This is the fork of a stacker whose frame has a leg under each fork: two per truck, 240 a year. The datum is the top face at the heel, on the fork's middle line. The heel is fixed to an upright steel plate. Each fork carries 6.9 kN, centred 632 mm out, and goes under racks 1200 mm deep. The floor is 88 mm below the datum when the fork is down. The leg then lies under it, 120 mm wide, its top 13 mm down, as far as 855 mm out. Its two rollers, 85 mm in diameter and 70 wide, stand 680 and 790 mm out and come within 3 mm of the datum's level. A sensor bracket, 126 mm wide at its rear, 118 at its front and 40 high, hangs under the tip. Its cable comes through a 10 mm conduit, welded along the inside of the fork's flange nearer the truck's middle, 33 mm below the datum. Foundry floor, sand and knocks.

There are only 13 mm between the top face and the leg, too little for a solid fork. So the strength goes down beside the leg: a channel in 10 mm S355, 180 mm wide and 73 high. The leg has 20 mm free on each side, but 10 beside the conduit, and the flanges stay 15 mm off the floor.

At the heel the moment is 6.87 kN x 632 mm = 4.3 kN m. The section has about 27,000 mm³ at the flanges' edges, so the stress is near 160 MPa.

The blank is laser cut and pressed with 15 mm inside radii. The bends are 1040 mm long and need a heavy brake. A window of 94 x 215 mm lets the rollers stand up into the top. It is cut after pressing: its edges lie 33 mm from the bend lines, and an 80 mm die bears only at 40, so the bends would bulge beside an open window. Over their last 220 mm the flanges taper from 73 to 54 mm, to slip under a rack. The top runs on flat to 1150 mm and narrows to 120 at the tip, over the sensor's bracket.

The model, in build123d:

```python
"""Fork. The origin is the middle of the heel, on the top face."""

import math
from build123d import *

EDGE_BREAK = 0.3  # on the large plates' cut edges that a hand meets: by flap disc, before welding and coating
LEG_TIP_Y = 1735
ROLLER_Y = LEG_TIP_Y - 65
ROLLER_PITCH = 110
ROLLER_YS = (ROLLER_Y, ROLLER_Y - ROLLER_PITCH)  # in tandem
FORK_FACE_Y = 880
FORK_L = 1150
FORK_W = 180
FORK_H = 73
FORK_T = 10
FORK_BEND = 15
FORK_NOSE_L = 110
FORK_NOSE_W = 120
FORK_NOSE_H = 40
TOP, FRONT, SIDE = Plane.XY, Plane.XZ, Plane.YZ  # sketches in (x, y), (x, z) and (y, z); they look along +z, -y and +x
CUT = Mode.SUBTRACT


def outline(*corners):
    """A closed outline through corners (u, v), or (u, v, radius) where it is rounded."""
    points, turns = [Vector(c[:2]) for c in corners], []
    for k, (point, corner) in enumerate(zip(points, corners)):
        back, on = (points[k - 1] - point).normalized(), (points[(k + 1) % len(points)] - point).normalized()
        r, half = corner[2] if len(corner) > 2 else 0, math.radians(back.get_angle(on)) / 2
        turns.append((point + back * r / math.tan(half), point + (back + on).normalized() * (r / math.sin(half) - r), point + on * r / math.tan(half)) if r else (point,))
    with BuildSketch() as sketch:
        with BuildLine():
            for k, turn in enumerate(turns):
                if (turn[0] - turns[k - 1][-1]).length > 1e-6:
                    Line(turns[k - 1][-1], turn[0])
                if len(turn) > 1:
                    ThreePointArc(*turn)
        make_face()
    return sketch.sketch


def both(*half):
    """Corners or spots of the right half, then those of the left half on the way back."""
    return [*half, *[(-c[0], *c[1:]) for c in half[::-1] if c[0]]]


def rect(u0, u1, v0, v1, r=0):
    return outline((u0, v0, r), (u1, v0, r), (u1, v1, r), (u0, v1, r))


def strip(t, r, *corners):
    """The section of a bent sheet. The corners follow one face and the metal lies to their left; r, or a corner's third value, is the inside radius."""
    points = [Vector(c[:2]) for c in corners]
    lefts = [Vector(a.Y - b.Y, b.X - a.X).normalized() for a, b in zip(points, points[1:])]
    near, far = [], []
    for point, corner, a, b in zip(points, corners, [lefts[0], *lefts], [*lefts, lefts[-1]]):
        inside, turn = corner[2] if len(corner) > 2 else r, a.cross(b).Z
        radii = (0, 0) if abs(turn) < 1e-9 else (inside + t, inside) if turn > 0 else (inside, inside + t)
        across = point + (a + b) * t / (1 + a.dot(b))
        near.append((point.X, point.Y, radii[0]))
        far.append((across.X, across.Y, radii[1]))
    return outline(*near, *far[::-1])


def pad(plane, sketch, start, end, mode=Mode.ADD):
    """Extrudes a sketch from start to end along the plane's normal."""
    extrude(plane.offset(min(start, end)) * sketch, abs(end - start), dir=plane.z_dir, mode=mode)


def break_edges(piece, but=lambda point: False):
    """Chamfers a plate's open cut edges, but for its round holes and the seams that are named."""
    def sharp(edge):
        point, (a, b) = edge @ 0.5, [face.normal_at(edge @ 0.5) for face in sides[edge]]
        return a.get_angle(b) > 60 and not plate.is_inside(point + (a - b) * EDGE_BREAK)

    plate, sides = piece.part, {}
    for face in plate.faces():
        for edge in face.edges():
            sides.setdefault(edge, []).append(face)
    chamfer([edge for edge, faces in sides.items() if len(faces) == 2 and not edge.is_closed and not but(edge @ 0.5) and sharp(edge)], EDGE_BREAK)


dressed = True

half, flanges, flat = FORK_W / 2, FORK_L - FORK_NOSE_L, FORK_W / 2 - FORK_T - FORK_BEND
with BuildPart() as tongue:
    pad(TOP, outline(*both((flat, flanges - FORK_T), (flat, flanges + 40), (FORK_NOSE_W / 2, FORK_L, 15))), -FORK_T, 0)
    if dressed:
        break_edges(tongue, but=lambda p: p.Y < flanges)
with BuildPart() as fork:
    pad(FRONT, strip(FORK_T, FORK_BEND, (half, -FORK_H), (half, 0), (-half, 0), (-half, -FORK_H)), -flanges, 0)
    pad(SIDE, outline((flanges - 220, -FORK_H), (flanges, -FORK_H), (flanges, -FORK_NOSE_H - FORK_T - 4)), -half, half, CUT)
    pad(TOP, rect(-47, 47, ROLLER_YS[1] - FORK_FACE_Y - 45, ROLLER_YS[0] - FORK_FACE_Y + 60, 20), -FORK_T, 0, CUT)
    if dressed:
        break_edges(fork, but=lambda p: p.Y < 1)
    add(tongue.part)

result = fork.part
```
